A floor robot drags a wet cloth behind its wheels. This part carries the cloth under the belly and spreads the water over it. Millimetres from the robot's centre and the floor, front at -y.
- Belly flat at z 11, 2 thick, open under the tank from x -88 to 18 behind y 51. Slots 8.4 x 2.4 have their outer edges at x ±104 (y 78) and at y 134 (x 36); the room over them is free to z 18.
- Cloth: 3 thick, on the floor, fixed with hook tape; it should wipe 230 wide.
- Water drips from a valve at (-70, 84), tip z 9.3. The valve leaves rearward with the tank while this part stays on.
- Stay within radius 155 and behind y 42.
- The robot drives forward over 12 mm sills.
- It presses down with up to 3.5 N. Owners take the part off by hand after every mopping.
- Make 100,000 a year.

Daily clipping, water and a wide flat shape lead to an ABS tray with 2 mm walls, 1.4 at the top of the ramp, moulded in two plates.

Its floor lies at z 3 to 5, on the cloth, and its rim bears on the belly at z 11, save across the opening under the tank. It is 236 wide and rounded to radius 150 at the back. In front it rises as a ramp from z 3 to z 10 over 13 mm, so that it rides up on a sill instead of butting against it.

The valve drips into a gutter along y 84 with eight 2 mm holes, 24 apart. Each hole opens on top of a weir 1.4 high, so the gutter fills from end to end before any of them runs. The gutter's wall ends at z 7.8 and a notch in the rim at 8.4, so the valve slides out above both.

Three hooks pass the slots. Each bends 0.5 over 9 mm, about 1.2 % strain, which takes some 6 N sideways, and has a sloping barb that lets go when pulled. Its face rises 1.1 over 0.62, so at a friction of 0.5, ABS on ABS, each hook needs 6 x (0.5 + 0.56) / (1 - 0.5 x 0.56), about 9 N, and at 0.65 some 11 N. A face that rises only 0.4 holds too hard: on its shorter arm, which takes 8 N sideways, each hook needs 8 x (0.5 + 1.55) / (1 - 0.5 x 1.55), about 73 N, and near 0.65 it locks. The steeper face puts the hook's tip at z 16, within the room over the slots.

CAD program (OpenSCAD, mm):

```openscad
// Mop plate. Its rim bears on the belly, and three hooks with sloping barbs clip it there.

$fn = 96;
eps = 0.01;

WALL = 2;
DRAFT = 0.6;
BODY_R = 160;
BELLY = 11;  // underside and top of the chassis floor
TRAY = 13;
HOOK_W = 8;
HOOK_T = 1.2;
BARB = 0.6;
VALVE = [-70, 84];
MOP_HOOKS = [[104, 78, 0], [-104, 78, 180], [36, 134, 90]];  // x, y, angle
MOP_R = 150;
MOP_FRONT = 58;
MOP_RAMP = 13;
CLOTH_T = 3;
MOP_HALF_W = 118;
MOP_CORNER_R = 12;

z = CLOTH_T + WALL;
drips = [for (x = [-84 : 24 : 84]) [x, VALVE[1]]];

module discs(d, centres) {
    for (c = centres) translate(c) circle(d = d);
}

// The taut outline round two circles of diameter w.
module link(a, b, w) {
    hull() discs(w, [a, b]);
}

// Places from [x, y, angle].
module placed(spots) {
    for (s = spots) translate([s[0], s[1], 0]) rotate(s[2]) children();
}

// A round that has radius r at the belly and narrows by the draft down to the floor.
module drafted_round(r, floor_z, over = 0) {
    translate([0, 0, floor_z])
        cylinder(h = BELLY + over - floor_z,
                 r1 = r - (BELLY - floor_z) * tan(DRAFT),
                 r2 = r + over * tan(DRAFT));
}

// A snap arm that stands on the height root; its barb faces +x and catches over the height seat.
// The barb's holding face rises by the ramp.
module hook(root, seat, ramp = 0, barb = BARB) {
    top = seat + 3;
    top_w = HOOK_W - 2 * (top - root) * tan(DRAFT);
    intersection() {
        rotate([90, 0, 0])
            linear_extrude(HOOK_W + 2, center = true)
                polygon([
                    [-0.2, root - eps],
                    [-0.2, root],
                    [-0.12, seat],
                    [barb - 0.1, seat + ramp],
                    [barb - 0.1, seat + ramp + 0.5],
                    [-0.4, seat + ramp + 1.8],
                    [-HOOK_T - 0.1, seat + ramp + 1.8],
                    [-HOOK_T - 0.3, root],
                    [-HOOK_T - 0.3, root - eps]
                ]);
        // the arm's sides narrow upwards
        rotate([90, 0, 90])
            linear_extrude(10, center = true)
                polygon([
                    [-HOOK_W / 2, root - eps],
                    [HOOK_W / 2, root - eps],
                    [top_w / 2, top],
                    [-top_w / 2, top]
                ]);
    }
}

// The plate's outside, inset; ahead of the cloth it rises to the belly as a ramp.
module mop_tray(inset = 0, over = 0) {
    nose = MOP_FRONT - MOP_RAMP;
    floor_z = CLOTH_T + inset;
    corner_x = MOP_HALF_W - MOP_CORNER_R;
    intersection() {
        drafted_round(MOP_R - inset, floor_z, over, $fn = 480);
        hull()
            for (x = [-corner_x, corner_x], y = [nose - 1 + MOP_CORNER_R, 2 * MOP_R - MOP_CORNER_R])
                translate([x, y, 0])
                    drafted_round(MOP_CORNER_R - inset, floor_z, over);
        rotate([90, 0, 90])
            linear_extrude(2 * BODY_R, center = true)
                polygon([
                    [nose + 1.5 * inset, BELLY + over],
                    [nose + 1.5 * inset, BELLY - 1],
                    [MOP_FRONT + inset / 4, floor_z],
                    [BODY_R, floor_z],
                    [BODY_R, BELLY + over]
                ]);
    }
}

// Where the tank's valve passes the rim as the tank slides out.
module valve_notch() {
    translate([VALVE[0] - 4, VALVE[1] + 20, BELLY - 2.6])
        cube([8, BODY_R - VALVE[1] - 20, 2.6 + eps]);
}

difference() {
    union() {
        difference() {
            mop_tray();
            mop_tray(WALL, eps);
            valve_notch();
            // openings under the barbs
            placed(MOP_HOOKS)
                translate([-0.2, -4.2, CLOTH_T - eps])
                    cube([2.6, 8.4, WALL + 2 * eps]);
        }

        // gutter that spreads the water
        translate([0, 0, z - eps])
            linear_extrude(2.8 + eps)
                difference() {
                    link(drips[0], drips[len(drips) - 1], 14);
                    link(drips[0], drips[len(drips) - 1], 11.4);
                }

        // weirs: it fills from end to end before any hole runs
        translate([0, 0, z - eps])
            linear_extrude(1.4 + eps)
                discs(4.4, drips);

        // steep enough to let go at a pull by hand
        placed(MOP_HOOKS) hook(z, TRAY + 0.05, 1.1);
    }

    // drip holes
    translate([0, 0, CLOTH_T - eps])
        linear_extrude(WALL + 1.4 + 2 * eps)
            discs(WALL, drips);
}
```
